The tub is a pool cleaner's floor and end walls. Datum: robot centre on the pool floor; x across, y along, z up.

- Side plates close it at x ±157.5, with 4.2 × 16 screws through 2.5 mm at (y, z) ±32, 24; ±115.5, 105; ±128.7, 176.
- Motor unit: four 9 mm feet at (±100, ±20), z 24, with 3.5 mm screws from below.
- Two baskets hang by their rims at z 197, on the end walls' top edges and on the parts beside them. Their floors are at z 26. Outer sides lean from y 94 to 126 at z 197. Inlet ducts, 206 × 28.6, open downwards at y ±72.5.
- Rollers: 96 mm, axes y ±156, z 48.
- Catches: 16 mm stems along y at z 172, pushed in to y ±126 on 11 mm springs.
- Foam blocks, 115 long at x ±82, push up 3.4 N each at z 184.4.
- Drain flaps: 42 mm square, under x ±127, with 3.2 mm holes at x ±112, y ±12.

Lifted full: 170 N, by the handle on both side plates or by the cable on the left one alone. Chlorinated water. 30,000 a year.

Floor, walls, catch sleeves and screw bosses belong in one piece, so I mould it in ABS with 2.5 mm walls. Lifted by the handle, twelve side screws share the 170 N, about 14 N each. Lifted by the cable, the left plate's six take it, about 28 N each. All reach 13.5 mm into their bosses.

The end walls follow the baskets' lean. That leaves 4.3 mm to the rollers and lets the core draw upwards.

Round each intake a spigot enters the basket's duct with 0.3 to 0.5 mm of play a side. A land outside it rises to z 25.95, 0.05 mm under the basket's floor, which as drawn keeps sand from creeping past. But the basket hangs by its rim 171 mm higher, and mouldings can vary by a few tenths over that height. No fixed height keeps the gap under 0.1 mm with every basket. So the land must end 1.5 mm lower and carry a push-on lip of soft silicone that stands 1 mm above z 26 when free. It bends under the basket's floor and follows it, while the lid keeps the basket down.

Outside, a shelf stops each foam block from rising, and two ribs pinch its ends. The catch sleeves open at y ±152 and have their floor at y ±126, which stops the stem.

Three slots of 20 × 9 mm drain each side of the middle bay. Two pegs beside them pass through the flap and are hot-staked. Slides form the sleeves, shelves and side screw holes.

CAD program (CadQuery, mm):

```python
"""Tub."""

import cadquery as cq

WALL, RIB, DRAFT, FINE = 2.5, 1.6, 1.0, 0.6
PILOT = {2.9: 2.3, 3.5: 2.8, 4.0: 3.1, 4.2: 3.3}  # cored holes for thread-forming screws
CLEAR = {2.9: 3.2, 3.5: 3.9, 4.0: 4.5, 4.2: 4.6}
CATCH_Z = 172
STEM_D, SLEEVE_FLOOR, SLEEVE_MOUTH = 16, 126, 152
PLATE_X = 157.5
FLOOR_Z, WELL_TOP, WELL_Y = 17, 197, (95, 128)  # the end wall's inner face at the floor and at the top
WELL_SLOPE = (WELL_Y[1] - WELL_Y[0]) / (WELL_TOP - FLOOR_Z - WALL)
INTAKE_Y, INTAKE_L, INTAKE_W = 74, 196, 17
DUCT_Y, DUCT_L, DUCT_W = 72.5, 206, 28.6  # the mouth of a basket's duct, which sits over a spigot of the tub
DRAIN_X = 128
DRAIN_PEGS = [(-16, -12), (-16, 12)]
TUB_WALL_SCREWS = [(s * (WELL_Y[0] + (z - FLOOR_Z - WALL) * WELL_SLOPE + 4.6), z) for s in (-1, 1) for z in (105, 176)]
TUB_FLOOR_SCREWS = [(-32, 24), (32, 24)]
BOX_FOOT = 24
BOX_FEET = [(x, y) for x in (-100, 100) for y in (-20, 20)]
BASKET_FOOT = 26
FLAP_T = 1.5
STAKE_D, STAKE_L = 3.2, 3.9
TRIM_L = 115
TRIM_X = 82


def oblongs(w, h, r, spots):
    return cq.Sketch().push(spots).rect(w, h).reset().vertices().fillet(r)


def outline(points, corners, r):
    """A polygon with the selected corners rounded."""
    return cq.Sketch().polygon(points + points[:1]).vertices(corners).fillet(r)


def level(z):
    return cq.Workplane("XY", origin=(0, 0, z))


def below(z):
    """A workplane at level z that faces down."""
    return level(z).workplane(invert=True)


def well_y(z):
    return WELL_Y[0] + (z - FLOOR_Z - WALL) * WELL_SLOPE


def end_wall(z):
    """A workplane that faces outwards, at the end wall's inner face at height z."""
    return cq.Workplane("XZ", origin=(0, -well_y(z), 0))


def tub_outline(inset=0):
    bottom, top = FLOOR_Z + inset, WELL_TOP + inset
    y0, y1 = well_y(bottom) + WALL - inset, well_y(top) + WALL - inset
    return outline([(y0, bottom), (y1, top), (-y1, top), (-y0, bottom)], "<Y", 6 - inset)


floor, ducts, shelf = FLOOR_Z + WALL, [(0, -DUCT_Y), (0, DUCT_Y)], 186
tub = cq.Workplane("YZ").placeSketch(tub_outline()).extrude(PLATE_X, both=True)

# shelves, trim ribs and sleeves on the end walls
shelves = (
    end_wall(shelf)
    .pushPoints([(s * (PLATE_X + 20) / 2, shelf) for s in (-1, 1)])
    .rect(PLATE_X - 21, WALL + 0.4)
    .extrude(149 - well_y(shelf), taper=FINE)
)
trim_ribs = (
    end_wall(shelf - 44)
    .pushPoints([(s * (TRIM_X + x * (TRIM_L / 2 + 0.4)), shelf - 22) for s in (1, -1) for x in (1, -1)])
    .rect(2.3, 44)
    .extrude(146 - well_y(shelf - 44), taper=FINE)
)
sleeve = (
    end_wall(CATCH_Z - 12)
    .center(0, CATCH_Z)
    .circle((STEM_D + 5.6) / 2)
    .extrude(SLEEVE_MOUTH - well_y(CATCH_Z - 12), taper=FINE)
)
for feature in (shelves, trim_ribs, sleeve):
    tub = tub.union(feature).union(feature.mirror("XZ"))
bore = (
    cq.Workplane("XZ", origin=(0, SLEEVE_MOUTH, 0))
    .center(0, CATCH_Z)
    .circle((STEM_D + 0.45) / 2)
    .extrude(SLEEVE_MOUTH - SLEEVE_FLOOR, taper=FINE)
)
tub = tub.cut(bore).cut(bore.mirror("XZ"))

# screw bosses on the end walls
for x in (-PLATE_X, PLATE_X - 17):
    for y, z in TUB_WALL_SCREWS:
        s = 1 if y > 0 else -1
        boss = outline(
            [(y - 6 * s, z - 4.4), (y + 4.2 * s, z - 4.1), (y + 4.2 * s, z + 4.1), (y - 6 * s, z + 4.4)],
            ">X" if y > 0 else "<X",
            3.9,
        )
        tub = tub.union(cq.Workplane("YZ", origin=(x, 0, 0)).placeSketch(boss).extrude(17))

tub = tub.cut(cq.Workplane("YZ").placeSketch(tub_outline(WALL)).extrude(PLATE_X, both=True))

# screw bosses on the floor, cored from below
for x in (-PLATE_X, PLATE_X - 17):
    for y, z in TUB_FLOOR_SCREWS:
        boss = outline(
            [(y - 4.4, floor - 1), (y + 4.4, floor - 1), (y + 4.1, z + 4.1), (y - 4.1, z + 4.1)],
            ">Y",
            3.9,
        )
        tub = tub.union(cq.Workplane("YZ", origin=(x, 0, 0)).placeSketch(boss).extrude(17))
        core_top = 18.5 if x < 0 and y < 0 else z - 3.8  # the core at -x, -y is 1.7 shallower than the other three
        tub = tub.cut(level(FLOOR_Z).center(x + 8.5, y).rect(12, 4).extrude(core_top - FLOOR_Z, taper=DRAFT))

pilots = (
    cq.Workplane("YZ", origin=(-PLATE_X, 0, 0))
    .pushPoints(TUB_WALL_SCREWS + TUB_FLOOR_SCREWS)
    .circle((PILOT[4.2] + 0.1) / 2)
    .extrude(15, taper=0.55)
)
tub = tub.cut(pilots).cut(pilots.mirror("YZ"))

# dividers between the wells and the pump bay
tub = tub.union(level(floor).pushPoints([(0, -44), (0, 44)]).rect(2 * PLATE_X - 2, 2.2).extrude(22, taper=FINE))
tub = tub.union(level(floor).pushPoints([(x, 0) for x in (-60, 0, 60)]).rect(RIB, 88).extrude(8, taper=FINE))

# spigots for the baskets' ducts
tub = (
    tub.union(
        level(floor)
        .placeSketch(oblongs(DUCT_L - 0.8, DUCT_W - 0.4, 6, ducts))
        .extrude(BASKET_FOOT + 6 - floor, taper=DRAFT)
    )
    .union(level(BASKET_FOOT + 6).placeSketch(oblongs(DUCT_L - 1.3, DUCT_W - 0.9, 5.8, ducts)).extrude(2, taper=28))
    .cut(
        below(BASKET_FOOT + 8)
        .placeSketch(oblongs(DUCT_L - 5.2, DUCT_W - 4.8, 4, ducts))
        .extrude(BASKET_FOOT + 8 - floor, taper=FINE)
    )
)

# a land 0.05 under a basket's floor; it must be lowered and given a soft lip to keep sand from passing
land_h = BASKET_FOOT - 0.05 - floor
land = (
    level(floor)
    .placeSketch(oblongs(DUCT_L + 8, DUCT_W + 8, 10, ducts))
    .extrude(land_h, taper=DRAFT)
    .cut(level(floor).placeSketch(oblongs(DUCT_L + 4, DUCT_W + 4, 8, ducts)).extrude(land_h, taper=-DRAFT))
)
tub = tub.union(land)

intakes = oblongs(INTAKE_L + 0.6, INTAKE_W + 0.6, 4, [(0, -INTAKE_Y), (0, INTAKE_Y)])
tub = tub.cut(level(FLOOR_Z).placeSketch(intakes).extrude(WALL, taper=DRAFT))
tub = tub.union(below(FLOOR_Z).circle(5 / 2).extrude(STAKE_L, taper=3))  # the sprue is cut off here

# feet for the box
tub = (
    tub.union(level(floor).pushPoints(BOX_FEET).circle(15 / 2).extrude(BOX_FOOT + 1.5 - floor, taper=DRAFT))
    .cut(below(BOX_FOOT + 1.5).pushPoints(BOX_FEET).circle(9.8 / 2).extrude(1.5, taper=10))
    .cut(level(FLOOR_Z).pushPoints(BOX_FEET).circle(10 / 2).extrude(BOX_FOOT - WALL - FLOOR_Z, taper=DRAFT))
    .cut(level(FLOOR_Z).pushPoints(BOX_FEET).circle(CLEAR[3.5] / 2).extrude(BOX_FOOT - FLOOR_Z))
)

# drains, with pegs through their flaps and the heads hot-staked over them
drains = oblongs(20, 9, 2, [(s * (DRAIN_X + 2), y) for s in (1, -1) for y in (-12, 0, 12)])
pegs = [(s * (DRAIN_X + x), y) for s in (1, -1) for x, y in DRAIN_PEGS]
tub = (
    tub.cut(level(FLOOR_Z).placeSketch(drains).extrude(WALL, taper=DRAFT))
    .union(below(FLOOR_Z).pushPoints(pegs).circle(STAKE_D / 2).extrude(FLAP_T))
    .union(below(FLOOR_Z - FLAP_T).pushPoints(pegs).circle(5.6 / 2).extrude(0.9, taper=25))
)

result = tub
```
